Inside a launcher's barrel, each 2.7 g ball must wait before the throwing wheel until the next ball pushes it on. Otherwise two may go at once when the barrel points 20° down.

- Barrel bore: 42 mm; balls: 40 to 40.6 mm.
- Datum: the axis of a 2.2 mm screw on a flat seat, 26 mm from the bore's axis. Distances run from it against the balls' travel.
- A window 7 mm wide opens into the bore from 20 to 40 mm.
- A rest at 17 mm stands 0.25 mm above the seat.
- Up to four waiting balls may lean on the part. The feeder can push with 9 N.
- A 40 mm ball must be held even when it lies against the far side of the bore.
- Up to 80 balls a minute, in dry halls.
- 200 pieces a year.

The part must hold back a few hundredths of a newton yet yield at once to the feeder, which suits a thin leaf. Strip of 301 spring steel, 0.2 mm thick and 6 mm wide, is laser-cut and bent, with no press tool.

From the screw the leaf runs flat for 22 mm, then drops at 45° into the bore and turns back up at 45°. Unloaded, the knee stands about 4.6 mm inside the bore. The rest lifts it slightly and preloads it, but it still blocks a ball lying against the far side. The tail ends outside the bore, so an arriving ball meets a ramp and not an edge.

The knee is 30 mm from the screw head's edge, so its stiffness is about 3 × 760 / 30³ = 0.08 N/mm. Pushed right out of the bore, 4.6 mm, the leaf takes about 0.4 N and is stressed to about 290 MPa, low for spring steel.

The part in FreeCAD (millimetres):

```python
"""Ball spring. A leaf whose knee stands in the bore and holds each ball back until the next one pushes.

x runs against the balls' travel from the leaf's end, so the screw's axis is at x = 4; the seat is at z = 0 and the bore lies below it.
"""

import FreeCAD as App
import Part
from FreeCAD import Vector
from math import cos, radians, sin, tan

LEAF_W, LEAF_T, LEAF_BEND_R, LEAF_ANGLE, LEAF_LEGS = 6, 0.2, 1.5, 45, (26, 14.5, 8)
LEAF_HOLE = 4
CLEAR = {1.6: 1.8, 2.2: 2.5, 2.5: 2.8, 2.9: 3.3, 3: 3.4, 4: 4.5, 5: 5.5}


def polar(radius, angle, about=(0, 0)):
    return about[0] + radius * cos(radians(angle)), about[1] + radius * sin(radians(angle))


def point(at):
    """A point of the profile, on the leaf's near side."""
    return Vector(at[0], -LEAF_W / 2, at[1])


root = (LEAF_LEGS[0], LEAF_T / 2)
knee = polar(LEAF_LEGS[1], -LEAF_ANGLE, root)
tip = polar(LEAF_LEGS[2], LEAF_ANGLE, knee)

# Centres of the two bends
bend_r = LEAF_BEND_R + LEAF_T / 2
root_centre = (root[0] - bend_r * tan(radians(LEAF_ANGLE / 2)), root[1] - bend_r)
knee_centre = (knee[0], knee[1] + bend_r / cos(radians(LEAF_ANGLE)))


def side(rise):
    """One face of the leaf in profile, at a distance above its middle line: its edges and its two ends."""
    start = point((0, LEAF_T / 2 + rise))
    end = point(polar(rise, 90 + LEAF_ANGLE, tip))
    a, b, c = [point(polar(bend_r + rise, angle, root_centre))
               for angle in (90, 90 - LEAF_ANGLE / 2, 90 - LEAF_ANGLE)]
    d, e, f = [point(polar(bend_r - rise, angle, knee_centre))
               for angle in (270 - LEAF_ANGLE, 270, 270 + LEAF_ANGLE)]
    edges = [
        Part.LineSegment(start, a).toShape(),
        Part.Arc(a, b, c).toShape(),
        Part.LineSegment(c, d).toShape(),
        Part.Arc(d, e, f).toShape(),
        Part.LineSegment(f, end).toShape(),
    ]
    return edges, start, end


top, top_start, top_end = side(LEAF_T / 2)
bottom, bottom_start, bottom_end = side(-LEAF_T / 2)
profile = Part.Wire(
    top
    + [Part.LineSegment(top_end, bottom_end).toShape()]
    + bottom[::-1]
    + [Part.LineSegment(bottom_start, top_start).toShape()]
)
leaf = Part.Face(profile).extrude(Vector(0, LEAF_W, 0))
leaf = leaf.cut(Part.makeCylinder(CLEAR[2.2] / 2, LEAF_T, Vector(LEAF_HOLE, 0, 0)))

result = leaf
Part.show(result)
```
